When a sewer crawler meets a wall or a fallen brick, something must touch before its lowered camera does. This guard hangs under two brackets at the nose.

- Brackets: flat undersides, with M4 screws from above, 77 mm to either side of the middle. The front screws stand 17 mm ahead of the rear ones. The brackets are 4.76 mm thick.
- Camera ball, lowered: 112 mm across, 116 mm over its fork, centred 94 mm ahead of the rear screws and 42 mm above the brackets' undersides. It rolls and tilts there, and needs at least 10 mm all round.
- View ahead to stay as open as possible.
- Load: a head-on push of 310 N, as much as the wheels can grip in the narrowest pipe.
- Wet, abrasive surroundings.
- 200 a year.

A closed plate would block the view, so the guard is a single round rod, bent to a U. Bright drawn 304 resists the water and needs no coat to scrape off.

The bend has a radius of 77 mm, which joins the two screw lines in one sweep, and its centre lies 97 mm ahead of the rear screws, nearly under the ball's. Seen from above, the gap is 14 mm to the fork at the sides and 19 mm to the ball in front.

Seen from the front, a flat U hangs too high. Its rod reaches 9.5 mm below the brackets' undersides, but the ball 56 - 42 = 14 mm and the fork, rolled to the bottom, 58 - 42 = 16 mm, so a low brick can pass under the rod and strike the camera. So each leg lies flat under its bracket, then steps down 12 mm in two opposite bends of 55 mm radius. In front the rod reaches 21.5 mm, which is 5.5 mm lower than the fork.

The rod is 9.525 mm thick. Even with legs free to spread, 310 N at the tip bend it with 310 / 2 x 77 = 11.9 N m, about 141 MPa. The step down adds 310 / 2 x 12 = 1.9 N m in each leg, under 60 MPa even across a tapped hole.

Four M4 holes are tapped through the legs in a jig after bending, so they match the brackets. Each leaves 2.8 mm of steel on either side.

The model, in OpenSCAD:

```openscad
// Bumper. y = 0 is the crawler's front axle, 139 behind the rear screws; z = 0 is the rod's middle at the screws, half its thickness below its top.

$fn = 96;

SIDES = [1, -1];  // the crawler's left, then its right; its nose points to -y
ROD_D = 9.525;
BUMPER_HALF = 77;
BUMPER_FROM = -128;
BUMPER_TIP = -313;
BUMPER_SCREWS = [-139, -156];
BUMPER_STEP = [-170, -220];  // between these each leg steps down, ahead of its bracket
BUMPER_DROP = 12;  // sets the front of the rod lower than the camera's fork

// The step is two equal arcs that meet halfway.
half_run = (BUMPER_STEP[0] - BUMPER_STEP[1]) / 2;
half_drop = BUMPER_DROP / 2;
bend_r = (half_run * half_run + half_drop * half_drop) / (2 * half_drop);
bend_angle = 2 * atan(half_drop / half_run);
bend_steps = 16;

// Each leg from its rear end to the end of its step: [y, z, pitch].
leg = [
    [BUMPER_FROM, 0, 0],
    for (i = [0:bend_steps])
        let (a = bend_angle * i / bend_steps)
        [BUMPER_STEP[0] - bend_r * sin(a), -bend_r * (1 - cos(a)), a],
    for (i = [bend_steps - 1:-1:0])
        let (a = bend_angle * i / bend_steps)
        [BUMPER_STEP[1] + bend_r * sin(a), -BUMPER_DROP + bend_r * (1 - cos(a)), a]
];

// The rod's middle line: [point, heading, pitch].
// forward along the left leg, back along the right
line = [
    for (p = leg) [[BUMPER_HALF, p[0], p[1]], 0, p[2]],
    for (i = [0:$fn])
        let (a = 180 * i / $fn)
        [[BUMPER_HALF * cos(a), BUMPER_TIP + BUMPER_HALF - BUMPER_HALF * sin(a), -BUMPER_DROP], a, 0],
    for (i = [len(leg) - 1:-1:0])
        let (p = leg[i])
        [[-BUMPER_HALF, p[0], p[1]], 180, p[2]]
];

// A round rod of diameter d along a middle line.
module rod(line, d) {
    n = $fn;
    last = len(line) - 1;
    points = [
        for (s = line, j = [0:n - 1])
            let (
                a = 360 * j / n,
                side = [cos(s[1]), -sin(s[1]), 0],
                up = [0, -sin(s[2]), cos(s[2])]
            )
            s[0] + d / 2 * (cos(a) * side + sin(a) * up)
    ];
    skin = [
        for (i = [0:last - 1], j = [0:n - 1])
            let (
                k = (j + 1) % n,
                a = i * n + j,
                b = (i + 1) * n + j,
                c = (i + 1) * n + k,
                e = i * n + k
            )
            each [[a, b, c], [a, c, e]]
    ];
    ends = [
        [for (j = [0:n - 1]) j],
        [for (j = [n - 1:-1:0]) last * n + j]
    ];
    polyhedron(points = points, faces = concat(skin, ends), convexity = 6);
}

module bumper() {
    difference() {
        rod(line, ROD_D);
        for (s = SIDES, y = BUMPER_SCREWS)
            translate([s * BUMPER_HALF, y, -ROD_D])
                cylinder(d = 4, h = 2 * ROD_D);
    }
}

bumper();
```
